The plastic front cover of a withdrawable breaker is held at its four corners, and each corner needs something solid to screw into. The cover must come off from the front, with no loose nuts behind it.

Take the breaker's front face as datum. The cover's 3 mm thick corner ledge ends 33 mm behind it. The nearest structure is a 4 mm steel side plate, whose front edge is 60 mm behind the datum. The M5 cover screws run front to rear, 5 mm inboard of the plate's inner face, and reach 9 mm past the ledge. At the lower corners, the inside of the cover's bottom wall is only 6 mm below the screw's axis. At the lower right one, the charging motor's gearbox also lies against the plate's inner face, and begins 6.3 mm above that axis.

Someone may lean on a corner: allow 150 N sideways on one post, at the ledge. The room is underground, so bare steel would rust. Each breaker takes four, so 1,200 a year.

What's missing is a 27 mm bridge from the plate's edge to the cover, with a thread in its end. A 10 mm square bar suits it: laid flat against the plate, it puts its own centre on the screw's axis, 5 mm inboard. It also stays 1 mm clear of the cover's bottom wall.

The post is 45 mm long, so 18 mm lap the plate for welding. S235 welds readily. The beads go across the two ends of the lap, at the plate's front edge and at the post's rear end: over the lower right post there is only 1.3 mm of room under the gearbox, too little for a bead along its top. Sawing, drilling and tapping are all the work it needs.

The hole is 14 mm deep with 12 mm of M5 thread, and the screw uses 9 mm. With 150 N at its end, the bar bends most at the plate's edge, at 150 × 27 / 167 = 24 MPa, about a tenth of its yield.

It is powder coated together with the side plate after welding, with the thread masked.

The part in build123d (millimetres):

```python
"""Cover post. Its threaded end is z = 0, 33 mm behind the breaker's front face; z points to the front."""

import math
from build123d import *

CUT = Mode.SUBTRACT
UNDER = (Align.CENTER, Align.CENTER, Align.MAX)


def across(axis, at):
    """The sketch plane square to an axis: x gives (y, z), y gives (x, z), z gives (x, y)."""
    return {"x": Plane.YZ.offset(at), "y": Plane.XZ.offset(-at), "z": Plane.XY.offset(at)}[axis]


def prism(axis, sketch, start, end, mode=Mode.ADD, taper=0):
    """Extrudes a sketch along an axis."""
    way = Vector(*[float(axis == a) for a in "xyz"]) * math.copysign(1, end - start)
    extrude(across(axis, start) * sketch, amount=abs(end - start), dir=way, taper=taper, mode=mode)


def bosses(axis, points, d, start, end, mode=Mode.ADD, taper=0):
    with BuildSketch() as rounds:
        with Locations(*points):
            Circle(d / 2)
    prism(axis, rounds.sketch, start, end, mode, taper)


def barrel(d, start, end, mode=Mode.ADD):
    """A round step on the piece's own z axis."""
    bosses("z", [(0, 0)], d, start, end, mode)


with BuildPart() as post:
    Box(10, 10, 45, align=UNDER)
    barrel(5, -14, 0, CUT)

result = post.part
```
